- End cap for a drone's landing leg, to grip the ground and protect the tube.
- Leg: carbon tube, 12 mm outside and 10 mm inside, cut square, leaning 23.5° from vertical.
- The foot is pushed on by hand and must stay on in flight, yet come off when worn.
- Hard landing: 160 N vertical on one foot.
- Concrete, gravel, wet grass; sun; up to 45 °C.
- 320 a year.

It must grip, cushion and hold on by itself, so I mould it in EPDM, which stands sun and water. At 320 a year a small two-part compression mould pays.

The bore is 11.4 mm for the 12 mm tube, so the rubber is stretched on and holds without glue over 20 mm. Its mouth opens to 12.8 mm to start the tube. Under the tube's cut end lies a 7 mm sole.

The leg leans, so a flat sole would stand on its edge. I shape the lower flank as a cone of about 27°, close to the leg's 23.5°, which brings a band between 6 and 11 mm radius down on the ground.

The widest ring is 28 mm across, and the mould parts there. Above it the outside steps inward to the mouth, so it draws out of the mould and uses less rubber.

The model, in build123d:

```python
"""Foot. Z points down the leg, to the ground: the sole's tip is at z = 0 and the mouth at z = -28."""

import functools
from build123d import *

FOOT = [(0, 0), (6, -0.5), (11, -3), (14, -11), (14, -13), (12.6, -13.5), (12.4, -17), (11.2, -17.5), (11, -21), (9.8, -21.5), (9.6, -25), (8.4, -25.5), (8.2, -28),
        (6.4, -28), (5.7, -27), (5.7, -7), (0, -7)]


def turned(outside, inside=()):
    """A profile revolved about Z; without an inside it is solid."""
    back = list(reversed(inside)) or [(0, z) for r, z in (outside[-1], outside[0]) if r]
    with BuildPart() as piece:
        with BuildSketch(Plane.XZ):
            Polygon(*outside, *back, align=None)
        revolve(axis=Axis.Z)
    return piece.part


@functools.cache
def make_foot():
    return turned(FOOT)


result = make_foot()
```
